This is the body of a small twin machine gun on top of a toy tank; a child swings it round by hand and may lift it off. From a datum on its swivel axis at the top of the mounting post, it turns in an upright bore of 4.15 mm, 13 mm deep, with free space to 25 mm below the top. Two plated ABS barrels, 4.4 mm across and joined as one piece, are cemented into it from below: they lie 6 mm to each side of the axis and 5 mm above the post, their roots reach back to 18.5 mm ahead of the axis, and their muzzles stand 67.5 mm ahead of it. A 2.4 mm bar joins the roots 20.5 mm ahead of the axis. It is used indoors, and 100,000 are made a year.

ABS suits both jobs: it cements well to the barrels' bare ABS roots, and it is tougher than polystyrene for a thin-walled pin that a child pulls on.

The pin is moulded on, so nothing can get lost between gun and pivot. It is 7 mm across and 20 mm long. That is 7 mm more than the bore, so the gun does not fall out when the tank tips a little, yet it still lifts off. The tip is tapered to find the bore.

A hand on the barrels sets the pin's size. 10 N pressed down on the muzzles, 67 mm ahead, bends it with 670 N mm. A solid pin of 4 mm, to fit the post's present bore, has a section modulus of 6.3 mm³, which makes 107 MPa where ABS yields at about 40. It would give way at about 4 N, and a snapped pin is small enough to choke a young child. The web lies across the box and does not help in this direction. So the pin is 7 mm across, cored to 4 mm from its tip up to the drum's roof (30 mm³, 22 MPa). It does not enter a bore of 4.15 mm: the post's designer is asked to widen that to 7.15 mm, in a boss of 10 mm, which just clears the post's walls.

The body is a hollow box, 48.5 x 25 x 9.5 mm, with 1.5 mm walls and open below. A thin web across the box backs the pin's root. The barrels come from below, so their seats are round-topped notches open to the lower edge. The mould's core forms them, and no slide is needed. The 1.5 mm front wall is not enough to hold the barrels: behind it their roots hang 0.8 mm below the roof, so 10 N on the muzzles, 38 mm ahead of that wall, would prise at a narrow band of cement. A second cross wall, 1.5 mm thick and with the same two notches, therefore stands 22.5 to 24 mm ahead of the axis; the roots press up into its notches with 58 N, and the front wall's cement holds the barrels up against 68 N on 21 mm², about 3.3 MPa. A drum on top, two grips behind and a raised cover make it read as a gun. The grips lean away from the box, so they start deep enough in its wall to meet it right up to their tops. Set 0.5 mm further back, they would leave a slit up to 0.2 mm wide over their top 1.3 mm, and the mould a feather of steel to fill it. The web's middle runs up into the drum, but its ends stop inside the roof, so that nothing pokes through beside the drum.

The part in FreeCAD (millimetres):

```python
"""Machine gun. About its swivel pin, z = 0 on the post."""

import math
import FreeCAD as App
import Part
from FreeCAD import Vector

FINE_DRAFT = 0.6  # deep walls, ribs and hubs
SHUT_OFF = 3.5  # the sides of notches, where steel shuts on steel
SWIVEL_D, SWIVEL_CORE = 7, 3.8  # the pin at the post's top, and its core's blind end; the core is 4 across at the post's top
BARREL_Y, BARREL_Z, BARREL_D, RECEIVER_X = 6, 5, 4.4, 30.5  # about the swivel
RECEIVER = (-18, RECEIVER_X, -12.5, 12.5)
RECEIVER_H = 9.5
ROOT_WALL = (22.5, 24)  # a second wall, into whose notches the barrels' roots press up


def oblong(x0, x1, y0, y1, z, radius):
    """A rectangular wire at a level, with rounded corners."""
    centres = [(x1 - radius, y1 - radius), (x0 + radius, y1 - radius),
               (x0 + radius, y0 + radius), (x1 - radius, y0 + radius)]
    arcs = [Part.makeCircle(radius, Vector(x, y, z), Vector(0, 0, 1), 90 * i, 90 * i + 90)
            for i, (x, y) in enumerate(centres)]
    edges = []
    for arc, following in zip(arcs, arcs[1:] + arcs[:1]):
        edges += [arc, Part.makeLine(arc.Vertexes[-1].Point, following.Vertexes[0].Point)]
    return Part.Wire(edges)


def pad(x0, x1, y0, y1, z0, z1, draft):
    """A block from one level to another, narrowing on its way by the draft."""
    root = (x0, x1, y0, y1)
    tip = shrunk(root, abs(z1 - z0) * math.tan(math.radians(draft)))
    low, high = (root, tip) if z1 > z0 else (tip, root)
    # a wedge narrows along y, so it is made lying down and then stood up
    wedge = Part.makeWedge(low[0], min(z0, z1), -low[3], -high[3], high[0],
                           low[1], max(z0, z1), -low[2], -high[2], high[1])
    return wedge.rotated(Vector(0, 0, 0), Vector(1, 0, 0), 90)


def shrunk(box, by):
    return box[0] + by, box[1] - by, box[2] + by, box[3] - by


def turned(points):
    """A section (radius, z) revolved about z."""
    section = Part.makePolygon([Vector(r, 0, z) for r, z in [*points, points[0]]])
    return Part.Face(section).revolve(Vector(0, 0, 0), Vector(0, 0, 1), 360)


def post(d, root, tip, draft):
    """A round post along z, d across at its tip and thicker toward its root."""
    grown = (tip - root) * math.tan(math.radians(draft))
    return Part.makeCone(d / 2 + grown, d / 2, tip - root, Vector(0, 0, root))


def arch(half, foot, centre, middle, draft, x0):
    """A round-topped face across x, whose legs spread for draft."""
    lean = math.radians(draft)
    y, z = half * math.cos(lean), centre + half * math.sin(lean)
    spread = y + (z - foot) * math.tan(lean)
    left, right = Vector(x0, middle - y, z), Vector(x0, middle + y, z)
    crown = Part.Arc(left, Vector(x0, middle, centre + half), right).toShape()
    legs = Part.makePolygon([right, Vector(x0, middle + spread, foot), Vector(x0, middle - spread, foot), left])
    return Part.Face(Part.Wire([crown, *legs.Edges]))


def barrel_notches():
    x0, x1 = ROOT_WALL[0] - 1, RECEIVER_X + 30
    return [arch(BARREL_D / 2 + 0.05, -1, BARREL_Z, s * BARREL_Y, SHUT_OFF, x0).extrude(Vector(x1 - x0, 0, 0))
            for s in (1, -1)]


top = RECEIVER_H
inset = top * math.tan(math.radians(4))
receiver = Part.makeLoft([oblong(*RECEIVER, 0, 1), oblong(*shrunk(RECEIVER, inset), top, 1 - inset)], True, True)
gun = receiver.multiFuse([
    pad(6, RECEIVER_X - 1, -3, 3, top - 1, top + 1.4, 10),
    *[pad(-21.5, -16.5, s * 9 - 1.5, s * 9 + 1.5, 0, top - 1, 4) for s in (1, -1)],
]).removeSplitter()
drum = turned([(0, top - 1), (10.5, top - 1), (10.5, top + 1), (8.6, top + 1), (8.4, top + 4), (7, top + 4), (0, top + 1.8)])  # ammunition drum
gun = gun.fuse(drum).removeSplitter()

hollow = pad(*shrunk(RECEIVER, 1.5), 0, top - 1.5, 4).fuse(post(13, top - 2, top + 0.4, 4))
gun = gun.cut(hollow)

# the web ends inside the roof, and higher inside the drum
x0, x1, y0, y1 = RECEIVER
room = Part.makeBox(x1 - x0, y1 - y0, top + 0.5, Vector(x0, y0, -1)).fuse(
    Part.makeCylinder(8, top + 3, Vector(0, 0, -1)))
web = pad(-0.8, 0.8, -11.4, 11.4, top + 1, 0, FINE_DRAFT).common(room)
root_wall = pad(*ROOT_WALL, -11.4, 11.4, top - 1, 0, FINE_DRAFT)
pin = turned([(0, top + 1), (SWIVEL_D / 2 + 0.1, top + 1), (SWIVEL_D / 2, 0), (SWIVEL_D / 2 - 0.2, -19.5),
              (SWIVEL_D / 2 - 0.6, -20), (0, -20)])
gun = gun.multiFuse([web, root_wall, pin]).removeSplitter()

for notch in barrel_notches():
    gun = gun.cut(notch)
gun = gun.cut(post(SWIVEL_CORE, -21, top + 0.4, FINE_DRAFT))  # the pin is cored up to the drum's roof

result = gun.removeSplitter()
Part.show(result)
```
